An oil-filled transformer tank needs its bottom section: floor, front and rear in one part. Datum: centre of the underside, x along the tank, y to the rear, z up.

- Outside length 910 mm and width 486 mm. End plates close both ends from inside.
- Thin fin walls stand against the outer faces, with their lower edges at z = 123. They need at least 5 mm of overlap for an oil-tight joint.
- Two base channels carry the floor at x = ±307 to ±347.
- The core and coils, about 1000 kg, rest on four pads at x = ±290, y = -60 and 110.
- A drain boss sits on the front at x = 330, z = 61. The valve's M22 foot reaches 1.4 mm past the boss into the pan.
- An earthing pad of 30 mm sits on the rear at x = -332, z = 57.
- Pressure at the floor: 24 kPa, from a relief valve that opens at 17 kPa and 0.8 m of oil.
- Outdoors, -25 to 40 °C, with rain.
- 600 a year.

The pan has to hold 24 kPa over a wide floor and give flat faces for the walls, drain and earthing pad. I laser it from 6 mm S235 and fold up both long sides, so no weld runs along the floor's long edges. The bends have a 6 mm inside radius.

The floor is 474 mm wide between the sides. Taken as a simply supported strip, it sees 0.75 x 0.024 x 474² / 6² = 112 MPa. By the same sum 4 mm sheet would see 253 MPa, above the 235 MPa yield, with only the folded sides and the channels to help.

The sides are 130 mm high, so the fin walls overlap them by 7 mm and can be fillet welded along their lower edges. The drain hole is 24 mm and goes through the front side only. It clears the valve's M22 foot by 1 mm all round. The whole pan is painted after the tank is welded.

The part in CadQuery (millimetres):

```python
"""Pan."""

import cadquery as cq

BASE_H = 63
TANK_L, TANK_W, PAN_T, PAN_H = 910, 486, 6, 130  # the floor is as thick as the relief valve's pressure asks
DRAIN_X = 330
DRAIN_Z = 124
DRAIN_PORT = 24


def pan_block(inset):
    return (
        cq.Workplane("XY", origin=(0, 0, inset))
        .box(TANK_L, TANK_W - 2 * inset, PAN_H - inset, centered=(True, True, False))
        .edges("|X and <Z")
        .fillet(2 * PAN_T - inset)
    )


drain = (
    cq.Workplane("XZ")
    .center(DRAIN_X, DRAIN_Z - BASE_H)
    .circle(DRAIN_PORT / 2)
    .extrude(TANK_W)
)

result = pan_block(0).cut(pan_block(PAN_T)).cut(drain)
```
